Above the carriage of a measuring machine, a tower holds up the plate from which the ram's balance cylinder and drive belt hang. This post, one of three alike, stands between a deck and that top plate, 1310 mm apart, each with a 9 mm hole on the post's axis; two thin sheets close the tower and lie on two adjacent faces of two of the posts and on one face of the third, 10 mm from the axis, with 4.5 mm holes at 185, 545, 905 and 1265 mm above the deck on one face and 20 mm lower on the other, which lies to the left of the first, seen from outside. The sheets begin 150 mm above the deck. The top plate presses down with at most 760 N in all, the carriage brakes at 2 m/s², and 60 posts go into a year's machines.

A 20 mm square bar of 6061-T6 puts its faces where the sheets lie and needs only sawing, drilling and tapping.

It is slender, so buckling is the check. With I = 20⁴/12 = 13,300 mm⁴, π²EI/L² is about 5300 N over 1310 mm. One post alone could carry the whole 760 N. Side loads from braking go into the sheets, which turn the posts into a box. Below the sheets the posts must bear these loads in bending. Tower and hood weigh under 20 kg, so braking pushes with at most 40 N. Even if one post took all of it, on a lever of 185 mm up to the higher screw, that is 40 × 185 / (20³/6) = 5.6 N/mm², which is little for 6061-T6.

Each end has an M8 thread 22 mm deep on the axis. The sheets take M4 threads 10 mm deep, four on each of the two faces. Those holes reach past the middle of the bar, so at equal heights they would run into each other. The 20 mm offset keeps them apart. The last pair is also clear of the M8 hole at the top.

CAD program (build123d, mm):

```python
"""Tower post."""

import math
from build123d import *

STUD_D = 12
STUD_PITCH = 1
CROSS_Z = 2520
RING_TOP = 180
DECK_Z = CROSS_Z + RING_TOP
DECK_T = 15
DECK_TOP = DECK_Z + DECK_T
POST_W = 20
TOP_Z = 4025
SKIN_ROWS = range(2900, 4000, 360)
SKIN_STAGGER = 20
NOSE_M = 22
BUFFER_M = 14
G18 = 9.728
THREADS = {2: 0.4, 3: 0.5, 4: 0.7, 5: 0.8, 6: 1, 8: 1.25, G18: 0.907, 10: 1.5, STUD_D: STUD_PITCH, BUFFER_M: 1.5, 16: 2, NOSE_M: 1.5, 24: 3}
X, Y, Z = Vector(1, 0, 0), Vector(0, 1, 0), Vector(0, 0, 1)
UP, DOWN = (Align.CENTER, Align.CENTER, Align.MIN), (Align.CENTER, Align.CENTER, Align.MAX)
CUT = Mode.SUBTRACT
FLIP = Rot(180, 0, 0)


def at(x, y, z, out=Z, along=None):
    """A place on a face: z points out of it."""
    return Location(Plane((x, y, z), x_dir=along or (Y if abs(out.X) > 0.99 else X), z_dir=out))


def lift(places, height):
    return [p * Pos(0, 0, height) for p in places]


def slab(x0, x1, y0, y1, z0, z1, r=0, mode=Mode.ADD):
    prism(outline([(x0, y0, r), (x1, y0, r), (x1, y1, r), (x0, y1, r)]), z0, z1, mode)


def block(length, width, z0, z1, r=0, mode=Mode.ADD):
    slab(-length / 2, length / 2, -width / 2, width / 2, z0, z1, r, mode)


def prism(face, z0, z1, mode=Mode.ADD, taper=0):
    face = Pos(0, 0, z0) * (face if (face.normal_at().Z > 0) == (z1 > z0) else -face)
    extrude(face, abs(z1 - z0), taper=taper, mode=mode)


def rod(d, z0, z1, places=(Pos(),), mode=Mode.ADD):
    with Locations(*lift(places, z0)):
        Cylinder(d / 2, z1 - z0, align=UP, mode=mode)


def drilled(places, d, depth, point=False):
    rod(d, -depth, 0, places, CUT)
    if point:
        with Locations(*lift(places, -depth)):
            Cone(0, d / 2, d / 2 / math.tan(math.radians(59)), align=DOWN, mode=CUT)


def tapped(places, m, depth):
    """Blind threads, drilled three pitches deeper."""
    drilled(places, round(m - THREADS[m] + 0.001, 1), depth + 3 * THREADS[m], point=True)
    drilled(places, m, depth)


def outline(corners):
    """A face from its corners (x, y) or (x, y, radius)."""
    points, ends, edges = [Vector(c[0], c[1]) for c in corners], [], []
    for i, (p, c) in enumerate(zip(points, corners)):
        r = c[2] if len(c) > 2 else 0
        a, b = (points[i - 1] - p).normalized(), (points[(i + 1) % len(points)] - p).normalized()
        half = math.radians(a.get_angle(b)) / 2
        reach = r / math.tan(half)
        ends.append((p + a * reach, p + (a + b).normalized() * (r / math.sin(half) - r) if r else None, p + b * reach))
    for i, (start, middle, end) in enumerate(ends):
        edges.append(Edge.make_line(ends[i - 1][2], start))
        if middle is not None:
            edges.append(Edge.make_three_point_arc(start, middle, end))
    return Face(Wire(edges))


POST_SIDE = [at(0, POST_W / 2, z - DECK_TOP, Y) for z in SKIN_ROWS]
POST_BACK = [at(POST_W / 2, 0, z - SKIN_STAGGER - DECK_TOP, X) for z in SKIN_ROWS]


def post():
    block(POST_W, POST_W, 0, TOP_Z - DECK_TOP)
    tapped([FLIP, Pos(0, 0, TOP_Z - DECK_TOP)], 8, 22)
    tapped(POST_SIDE, 4, 10)


with BuildPart() as p:
    post()
    tapped(POST_BACK, 4, 10)

result = p.part
```
